- Holds and steers a sliding paper-stop strip inside a punch's base, and makes it click at set places.
- Datum: a 5 mm rivet in the flat steel ceiling it hangs from; x towards the punch's middle, y towards the user, z up.
- The strip is 10 mm wide and 1 mm thick. It slides along x under the ceiling, its centreline at y 17.
- A flute under the strip hangs 0.5 mm lower, with 2.6 mm long gaps where it must click. Dimples reach 2.1 mm below the ceiling. One of them, 2 mm below it, must meet the spring and stop the strip when it is 93 mm out.
- A slot in the base wall at x −18.8 steers the strip; a second bearing is needed at least 35 mm from it.
- Moving the strip should take no more than about 40 N.
- Room: y −7.8 to 25, x up to 30, 20 mm downwards.
- 50,000 a year.

Pressing, clicking and steering all happen near one rivet, so one piece of 0.5 mm stainless spring strip, 301, does all three. It comes from a progressive die.

A leaf 15 mm wide runs from the rivet towards the user and steps down to pass under the strip. Its ridge, 0.5 mm high, presses on the flute and drops into the gaps. The leaf is bent further up than it finally sits, so it always presses. The model shows it free; made as it sits, it would neither press nor click. The ridge rises 0.4 mm into a gap, so on the free spring it stands 0.5 mm higher than on the flute. By calculation it then presses on the flute with about 22 N, and moving the strip out of a gap takes about 27 N. The force to move the strip is to be tested on samples.

The ridge is also the strip's outer stop, where it meets a dimple. Both have 45° flanks, so a pull of about 60 N, over twice the click's, forces the strip past.

For steering, the other arm ends in a yoke turned down at x 21.5, 40 mm from the wall's slot. The yoke's notch is 10.3 mm wide, which leaves the strip 0.3 mm of play, and reaches 2.4 mm below the ceiling, so the dimples pass. Its 1.6 mm prongs stop 0.3 mm below the ceiling.

The yoke's bend has a 2 mm inside radius, four thicknesses, so that the hard strip doesn't crack. The ridge has no room for that: with 45° flanks it would have to be 1.3 mm high. Sharp corners would split the strip most easily, so they are rounded to 0.3 mm, which lowers the click from 33 N to 27 N. That is still far tighter than 2 mm, and the samples must show that the strip doesn't split there.

The model, in CadQuery:

```python
"""Guide spring. It hangs under its rivet. A joggled leaf presses its ridge up on the guide's flute; further in, a yoke steers the bar between square edges. The leaf is drawn free, higher than it sits on the flute."""

from math import radians, tan
import cadquery as cq

SEAT_SLOPE = 45
WAY_H = 2.4
FRONT_RIVET_Y = 14
FRONT_RIVET_D = 5
RIVET_PLAY = 0.1
FRONT_HOLE_D = FRONT_RIVET_D + RIVET_PLAY
STRIP_T = 0.5
STRIP_BEND_R = 4 * STRIP_T  # spring strip takes no tighter bend
BAR_T = 1
BAR_W = 10
BAR_Y = 31
FLUTE_H = 0.5
LEAF_W, LEAF_L, LEAF_JOG_Y, LEAF_JOG, PAD_FRONT, PAD_REAR = 15, 22, 6.5, 30, -7.5, 5
CLICK_W = 1.8
CLICK_L = 4
CLICK_H = 0.5
RIDGE_R = 0.3  # rounds the ridge's corners; it is too low for STRIP_BEND_R
YOKE_X, YOKE_H, YOKE_PRONG, YOKE_TOP, BAR_PLAY = 21.5, 10, 1.6, -0.3, 0.3  # the spring's yoke is the bar's second bearing
LEAF_LIFT = 0.5  # the free leaf stands this much higher than it sits on the flute, so that it presses
LEAF_REACH, LEAF_DROP = BAR_Y - FRONT_RIVET_Y, BAR_T + FLUTE_H + CLICK_H - LEAF_LIFT

bend, gap = STRIP_BEND_R + STRIP_T, BAR_W + BAR_PLAY

# pressed ridge, sized at its crest
ridge = (
    cq.Workplane(cq.Plane((0, LEAF_REACH, CLICK_H - LEAF_DROP), (1, 0, 0), (0, 0, -1)))
    .sketch()
    .rect(CLICK_W, CLICK_L)
    .vertices()
    .fillet(0.5)
    .finalize()
    .extrude(CLICK_H + 0.1, taper=SEAT_SLOPE - 90)
)

# pad with its flange turned down
pad = (
    cq.Workplane("XZ", origin=(0, PAD_REAR, 0))
    .moveTo(0, 0)
    .lineTo(YOKE_X - bend, 0)
    .tangentArcPoint((YOKE_X, -bend), relative=False)
    .lineTo(YOKE_X, -YOKE_H)
    .lineTo(YOKE_X - STRIP_T, -YOKE_H)
    .lineTo(YOKE_X - STRIP_T, -bend)
    .tangentArcPoint((YOKE_X - bend, -STRIP_T), relative=False)
    .lineTo(0, -STRIP_T)
    .close()
    .extrude(PAD_REAR - PAD_FRONT)
)

# joggled leaf
jog_end = LEAF_JOG_Y + LEAF_DROP / tan(radians(LEAF_JOG))
miter = STRIP_T / 2 * tan(radians(LEAF_JOG / 2))
top = [(LEAF_JOG_Y + miter, 0), (jog_end + miter, -LEAF_DROP)]
bottom = [(LEAF_JOG_Y - miter, -STRIP_T), (jog_end - miter, -LEAF_DROP - STRIP_T)]
leaf = (
    cq.Workplane("YZ")
    .polyline([
        (PAD_FRONT, 0), *top, (LEAF_L, -LEAF_DROP),
        (LEAF_L, -LEAF_DROP - STRIP_T), *reversed(bottom), (PAD_FRONT, -STRIP_T),
    ])
    .close()
    .extrude(LEAF_W / 2, both=True)
)
for (y, z), radius in zip(top + bottom, (bend, STRIP_BEND_R, STRIP_BEND_R, bend)):
    leaf = leaf.edges(cq.selectors.NearestToPointSelector((0, y, z))).fillet(radius)
leaf = leaf.edges("|Z and (>Y or <X)").fillet(1.5)

# the ridge in the leaf, its corners rounded on both faces
leaf = leaf.union(ridge).cut(ridge.translate((0, 0, -STRIP_T)))
around = cq.selectors.BoxSelector(
    (-CLICK_W, LEAF_REACH - CLICK_L, -2 * LEAF_DROP), (CLICK_W, LEAF_REACH + CLICK_L, 0)
)
leaf = leaf.edges("#Z").edges(around).fillet(RIDGE_R)

# yoke
yoke_plane = cq.Workplane("YZ", origin=(YOKE_X - STRIP_T, 0, 0))
web = (
    yoke_plane.moveTo(PAD_REAR, -YOKE_H)
    .rect(LEAF_REACH - PAD_REAR, YOKE_H - bend, centered=False)
    .extrude(STRIP_T)
)
slot = yoke_plane.moveTo(LEAF_REACH, 0).rect(gap, 2 * WAY_H).extrude(STRIP_T)
yoke = (
    yoke_plane.moveTo(LEAF_REACH, (YOKE_TOP - YOKE_H) / 2)
    .rect(gap + 2 * YOKE_PRONG, YOKE_H + YOKE_TOP)
    .extrude(STRIP_T)
    .edges("|X")
    .fillet(0.5)
    .union(web)
    .cut(slot)
)

rivet_hole = cq.Workplane("XY").circle(FRONT_HOLE_D / 2).extrude(STRIP_T, both=True)

result = (
    pad.union(leaf)
    .union(yoke)
    .cut(rivet_hole)
)
```
